A screw along the bottom of the machine brings spent shot to a cross screw. It is made in two lengths; this part is the core of the longer one, 20 a year.

Measure from the middle of the hanger bearing between the lengths. A coupling runs in that bearing. Its shoulder is at 35 mm, and its plug goes into the core and takes an M16 bolt from each of two opposite sides, at 85 mm. At the other end a journal is welded in, with the core's end at 5,332 mm. The bearings are about 5.4 m apart. Coupling plug and journal will be turned to suit your bore.

Bought flighting, 320 mm across, is welded on; it weighs about 13 kg/m. The trough's radius is 175 mm, and the screw must not scrape it. The gearmotor gives 760 N m at 62 rpm, all of it through the coupling.

Sag decides the size here, since torque hardly loads the tube. I use S355 tube, 133 × 6 mm, sawn to 5,297 mm and drilled. With its flights it weighs 32 kg/m, and over 5.4 m it sags about 3.4 mm. The flights have 15 mm to the trough, so they stay clear. An 89 × 6 mm tube would sag about 10 mm and use up most of that.

In torsion, 760 N m over a section modulus of 145,000 mm³ is 5 MPa.

The bolts load the wall more. One 17.5 mm hole goes through both walls, 50 mm from the end, for the two M16 bolts. At the bore's radius of 60.5 mm each carries 760 / (2 × 0.0605) = 6.3 kN. On 16 × 6 mm of wall that is 65 MPa, well within S355.

The far end is left plain for the journal's weld.

The part in build123d (millimetres):

```python
"""Long screw tube, along y. y = 0 is the gearmotor's face; the middle of the hanger bearing is at y = 1731."""

from build123d import *

CLEAR = {6: 6.6, 8: 9, 10: 11, 12: 13.5, 16: 17.5, 20: 22}  # ISO 273 clearance holes
FLANGE_RING = (-9, 42.6)
STAND_OFF_T = 25
BAY = 320
VESTIBULE_ROLLERS = 7
CHAMBER_ROLLERS = 5
CLEANER_ROLLERS = 10
INNER_ROLLERS = VESTIBULE_ROLLERS + CHAMBER_ROLLERS + CLEANER_ROLLERS
EXIT_X = -INNER_ROLLERS * BAY
COLLAR_L = 43.5
SCREW_TUBE = 133
SCREW_WALL = 6
DRIVE_RING_T = 16
IDLE_GAP = COLLAR_L + 0.5 - FLANGE_RING[0]
SPACER_T, SEAL_PLATE_T = 25, 10  # between gearmotor and drive ring
DRIVE_STACK = SPACER_T + SEAL_PLATE_T + DRIVE_RING_T
CROSS_X = -1680
COUPLING_NECK = 35
COUPLING_BOLT = 85
CUT = Mode.SUBTRACT
WAYS = {"X": (1, 0, 0), "Y": (0, 1, 0), "Z": (0, 0, 1)}
CENTRE = [(0, 0)]


def across(axis, at):
    """The sketch plane square to an axis; its coordinates are (y, z), (x, z) or (x, y)."""
    return {"X": Plane.YZ.offset(at), "Y": Plane.XZ.offset(-at), "Z": Plane.XY.offset(at)}[axis]


def rounds(axis, centres, d, a, b, bore=0, mode=Mode.ADD):
    with BuildSketch(across(axis, a)) as sketch:
        with Locations(*centres):
            Circle(d / 2)
            if bore:
                Circle(bore / 2, mode=CUT)
    extrude(sketch.sketch, amount=b - a, dir=WAYS[axis], mode=mode)


def holes(axis, centres, d, a, b):
    rounds(axis, centres, d, a, b, mode=CUT)


LONG_SPAN = DRIVE_STACK - EXIT_X + STAND_OFF_T
COUPLING_AT = DRIVE_STACK - CROSS_X
SCREW_BORE = SCREW_TUBE - 2 * SCREW_WALL
end = LONG_SPAN - IDLE_GAP
start = COUPLING_AT + COUPLING_NECK
bolt_holes = [(0, COUPLING_AT + COUPLING_BOLT)]
bolt = 16

with BuildPart() as part:
    rounds("Y", CENTRE, SCREW_TUBE, start, end, bore=SCREW_BORE)
    if bolt_holes:
        holes("Z", bolt_holes, CLEAR[bolt], -SCREW_TUBE, SCREW_TUBE)

result = part.part
```
